- Two of these carry a 55 x 55 mm, 11 g solar panel on a toy car and let a child tip it by hand, at least 20 degrees either way from level.
- Datum: the pivot, an M2 screw across the car, on the flat outer face of an upright.
- A disc spring sits under the screw's head: 5 mm outside, 2.2 mm bore, 0.25 mm high as fitted. It presses with 28 N, and the friction on the upright holds the tilt.
- The screw is 10 mm long and needs about 5 mm of thread in a pillar that starts 2 mm behind the upright's face.
- The tilt must end against the side rail. Its top edge is 10.2 mm below the pivot and its end 10 mm behind it. It is 4 mm thick and lies on the upright's outer face, as the support does.
- The panel is stuck on with foam tape. Its edge is 9.5 mm outside the upright's face.
- Load: a 1 N knock on the panel's edge. 40,000 a year.

Friction, end stops and a sticking surface all have to come from one small piece. It is an ABS moulding, 3 mm thick at the pivot, which leaves the 10 mm screw its 5 mm of thread.

The spring lies in a pocket 5.3 mm wide and 0.25 mm deep, so it stays centred. Two supports give an estimated 0.06 N m of friction, against 1 N x 27.5 mm = 0.03 N m from the knock.

Long arms reach 21.5 mm to the front and rear. The front one meets the rail's top at 24 degrees nose down, the rear one its end at 36 degrees nose up.

The upper arm widens into a shelf for the tape, 32 x 7 mm and 2 mm thick, 7.3 mm above the pivot. It runs outwards and stays under the panel. The spare 2.2 mm holes follow the kit's 5 mm grid.

The part in CadQuery (millimetres):

```python
"""Panel support. A cross on its side, +x up and +z outward. The origin is on the pivot's axis, in the middle of the 3 mm thickness, so the upright's face lies at z = -1.5. Its upper short arm widens into the shelf that the panel is stuck to."""

import cadquery as cq

pitch = 5
bearing_d = 2.2  # moulded: 0.2 of play on the M2 pivot screw
screw_hole = 2.2  # passes M2 (ISO 273, fine)
lead_in = 0.3
draft = 1
edge_r = 0.4
cross_thick = 3
long_arm, long_root, long_tip = 21.5, 6.6, 3.8
taper_from = 11
short_arm, short_width = 7.3, 8.6
cross_corner = 0.8
arm_hole = 3 * pitch
ejector_d, ejector_deep, ejector_at = 1.8, 0.1, 19.6
shelf_length, shelf_width, shelf_thick = 32, 7, 2  # on a support, for the tape
spring_high = 0.25
spring_pocket = 5.3


def all_round(quarter):
    """The closed outline whose corners in the first quadrant are given, from the x axis to the y axis."""
    return (quarter + [(-x, y) for x, y in reversed(quarter)]
            + [(-x, -y) for x, y in quarter] + [(x, -y) for x, y in reversed(quarter)]
            + quarter[:1])


def rounded_bar(x, width, length, height):
    """A drafted bar that stands on the XY plane, with its middle at x."""
    return (
        cq.Workplane(origin=(x, 0, 0))
        .placeSketch(cq.Sketch().rect(width, length).vertices().fillet(cross_corner))
        .extrude(height, taper=draft)
    )


def ejector_marks():
    """The marks of the ejector pins at the tips of the long arms, and the sinks opposite them."""
    return (
        cq.Workplane()
        .pushPoints([(0, end * ejector_at, face * cross_thick / 2) for end in (1, -1) for face in (1, -1)])
        .cylinder(2 * ejector_deep, ejector_d / 2)
    )


half = cross_thick / 2
long_side = [(long_root / 2, taper_from), (long_tip / 2, long_arm)]

# the outer half, with its inner corners rounded by the draft
outline = (
    cq.Sketch()
    .polygon(all_round([(short_arm, short_width / 2), (long_root / 2, short_width / 2)] + long_side))
    .push([(short_arm / 2, 0)])
    .rect(short_arm, shelf_length)
    .reset()
    .clean()
    .vertices("<X or >X or <Y or >Y")
    .fillet(cross_corner)
)
outer_half = cq.Workplane().placeSketch(outline).extrude(half, taper=draft)

# the inner half, with sharp inner corners where its bars meet
long_arms = cq.Sketch().polygon(all_round(long_side)).vertices("<Y or >Y").fillet(cross_corner)
inner_half = (
    cq.Workplane()
    .placeSketch(long_arms)
    .extrude(half, taper=draft)
    .union(rounded_bar(-short_arm / 2, short_arm, short_width, half))
    .union(rounded_bar(short_arm / 2, short_arm, shelf_length, half))
    .mirror("XY")
)

support = outer_half.union(inner_half).edges("<Z or >Z").fillet(edge_r)

shelf = rounded_bar(short_arm - shelf_thick / 2, shelf_thick, shelf_length, shelf_width - half)

screw_holes = (
    cq.Workplane(origin=(0, 0, -half))
    .pushPoints([(-pitch, 0), (0, arm_hole), (0, -arm_hole)])
    .circle(screw_hole / 2)
    .extrude(cross_thick)
)

# the pivot's bearing, with its lead-in, and the spring's pocket above it
floor = half - spring_high
bearing = (
    cq.Workplane("XZ")
    .polyline([
        (0, -half),
        (bearing_d / 2, -half),
        (bearing_d / 2, floor - lead_in),
        (bearing_d / 2 + lead_in, floor),
        (spring_pocket / 2, floor),
        (spring_pocket / 2, half),
        (0, half),
    ])
    .close()
    .revolve(360, (0, 0), (0, 1))
)

result = support.union(shelf).cut(screw_holes).cut(bearing).cut(ejector_marks())
```
